Design the connector end of a drone's 18-cell battery case, 120 a year. Take x from the middle and z from the underside. Side sheets stand at x ±73.5 mm, with M4 screws at z 34, 120 and 200 in the wall's mid-plane. The lid's gasket lies at z 245.8, and the cells start 13.5 mm inside the case's end, behind a foam pad that needs 5 mm.

A connector needs an opening of 52 x 16 mm centred at x −26.5, z 229, with M4 screws at x −57.5 and 4.5, z 226. A charge gauge takes M3 screws at x 66, z 108 and 228, and a 5 mm lead hole at x 67, z 220.5. Outside, a guide fork is riveted on at (−31, 20), (−31, 46) and (12, 16), and a 6 mm lock pin enters at (−15, 20). Gas from a failed cell must get out. The 37 kg of cells push with 2 g in a hard stop.

Threads in the edges need a thick wall, yet most of it carries little. I mill it from 6061-T6 plate, 8 mm thick, and pocket it from the inside.

Six pockets leave a 2 mm outer skin and 4 mm ribs between them. The side borders are 13.5 mm wide, which holds M4 threads 8 mm deep. A 2 g stop brings 730 N, of which a level rib takes about 200 N. Over 147 mm, and without any help from the skin, that makes about 90 MPa in the rib, a third of what the alloy yields at.

The upper 42 mm stays solid, because the connector's opening and screws and the gauge's upper screw and lead hole lie there. The rivets and lock pin fall inside the lower pockets, where they pass only 2 mm of metal. Gas gets out by a slot 22 mm wide and 8 mm high, centred at x 35, z 229. Lower down, the foam, stuck to the wall and squeezed by the cells, would cover it from inside, and gas would only press it tighter. The slot therefore starts at z 225 mm, above the foam and 6.5 mm above the cells, which end at z 218.5 mm. A thin polyethylene film stuck over it outside keeps rain out and melts in the hot gas. The wall is 147 mm wide and stops at 245.8 mm, so the lid's gasket seals on its top edge.

The part in build123d (millimetres):

```python
"""Battery socket end."""

from math import acos, sin, tan
from build123d import *

CONTACT_X = 14
PACK_W = 150
PACK_H = 247
PACK_SHEET = 1.5
PACK_END_T = 8
COOLING_PLATE_T = 1
GASKET_GAP = 1.2
PACK_SCREW_Z = (34, 120, 200)
GAUGE_X, GAUGE_SCREW_Z, GAUGE_LEAD_AT = 66, (108, 228), (67, 220.5)
POLE_X = 40
STACK_X = -COOLING_PLATE_T / 2
SOCKET_AT, SOCKET_SCREW = (STACK_X - POLE_X + CONTACT_X, 226), 31  # x, z on the end wall
PACK_PIN_AT = (-15, 20)
PACK_PIN_D = 6
KEY_RIVETS = [(-31, 20), (-31, 46), (12, 16)]
PITCH = {3: 0.5, 4: 0.7, 5: 0.8, 6: 1, 8: 1.25, 10: 1.5}
RIVET_HOLE = 3.1
LOW = (Align.CENTER, Align.CENTER, Align.MIN)
CUT, SIDES = Mode.SUBTRACT, (1, -1)
X = Vector(1, 0, 0)
Y = Vector(0, 1, 0)


def aim(at, way, x=None):
    """A place whose z points along way."""
    return Plane(origin=at, z_dir=way, x_dir=x).location


def outline(*corners):
    """A face through corners (u, v) or (u, v, radius)."""
    points, stops = [Vector(c[0], c[1]) for c in corners], []
    for k, corner in enumerate(corners):
        p = points[k]
        if len(corner) < 3:
            stops.append((p,))
            continue
        a, b = (points[k - 1] - p).normalized(), (points[(k + 1) % len(points)] - p).normalized()
        half = acos(a.dot(b)) / 2
        run = corner[2] / tan(half)
        stops.append((p + a * run, p + (a + b).normalized() * corner[2] * (1 / sin(half) - 1), p + b * run))
    edges = []
    for stop, following in zip(stops, stops[1:] + stops[:1]):
        if len(stop) == 3:
            edges.append(Edge.make_three_point_arc(*stop))
        if (following[0] - stop[-1]).length > 1e-6:
            edges.append(Edge.make_line(stop[-1], following[0]))
    face = Face(Wire(edges))
    return face if face.normal_at().Z > 0 else -face


def rounded(u0, u1, v0, v1, radius):
    return outline((u0, v0, radius), (u1, v0, radius), (u1, v1, radius), (u0, v1, radius))


def along_y(face, start, end, mode=Mode.ADD):
    """Extrudes a sketch in (x, z)."""
    extrude(Plane.XZ.offset(-min(start, end)) * face, abs(end - start), dir=Y, mode=mode)


def block(x0, x1, y0, y1, z0, z1, mode=Mode.ADD):
    with Locations(((x0 + x1) / 2, (y0 + y1) / 2, (z0 + z1) / 2)):
        Box(abs(x1 - x0), abs(y1 - y0), abs(z1 - z0), mode=mode)


def bosses(points, way, d, length, mode=Mode.ADD):
    with Locations(*[aim(p, way) for p in points]):
        Cylinder(d / 2, length, align=LOW, mode=mode)


def holes(points, way, d, depth):
    bosses(points, way, d, depth, CUT)


def tapped(points, way, d, depth):
    """Blind threads, drilled two pitches deeper."""
    core, drilled = (d - PITCH[d]) / 2, depth + 2 * PITCH[d]
    tool = Solid.revolve(Plane.XZ * outline((0, 0), (d / 2, 0), (d / 2, depth), (core, depth), (core, drilled), (0, drilled + 0.6 * core)), 360, Axis.Z)
    with Locations(*[aim(p, way) for p in points]):
        add(tool, mode=CUT)


PACK_IN_X = PACK_W / 2 - PACK_SHEET
WALL_H = PACK_H - GASKET_GAP


def battery_end(out):
    """An end wall; its outer face is y = 0 and looks along out."""
    w, inner = PACK_IN_X, -out * PACK_END_T
    with BuildPart() as end:
        block(-w, w, 0, inner, 0, WALL_H)
        for x0, x1 in ((-60, -2), (2, 60)):
            for z0, z1 in ((7, 68), (72, 136), (140, 204)):
                along_y(rounded(x0, x1, z0, z1, 7), inner, -out * 2, CUT)
        along_y(rounded(24, 46, 225, 233, 3.5), 0, inner, CUT)  # gas slot, above the foam pad and the cells; a film outside keeps rain out
        for s in SIDES:
            tapped([(s * w, inner / 2, z) for z in PACK_SCREW_Z], -X * s, 4, 8)
        holes([(PACK_PIN_AT[0], 0, PACK_PIN_AT[1])], -Y * out, PACK_PIN_D + 0.2, 2)
        holes([(x, 0, z) for x, z in KEY_RIVETS], -Y * out, RIVET_HOLE, 2)
    return end.part


x, z = SOCKET_AT
with BuildPart() as end:
    add(battery_end(1))
    along_y(rounded(x - 26, x + 26, z - 5, z + 11, 3.5), 0, -PACK_END_T, CUT)
    holes([(x + s * SOCKET_SCREW, 0, z) for s in SIDES], -Y, 4, PACK_END_T)
    holes([(GAUGE_X, 0, height) for height in GAUGE_SCREW_Z], -Y, 3, PACK_END_T)
    holes([(GAUGE_LEAD_AT[0], 0, GAUGE_LEAD_AT[1])], -Y, 5, PACK_END_T)

result = end.part
```
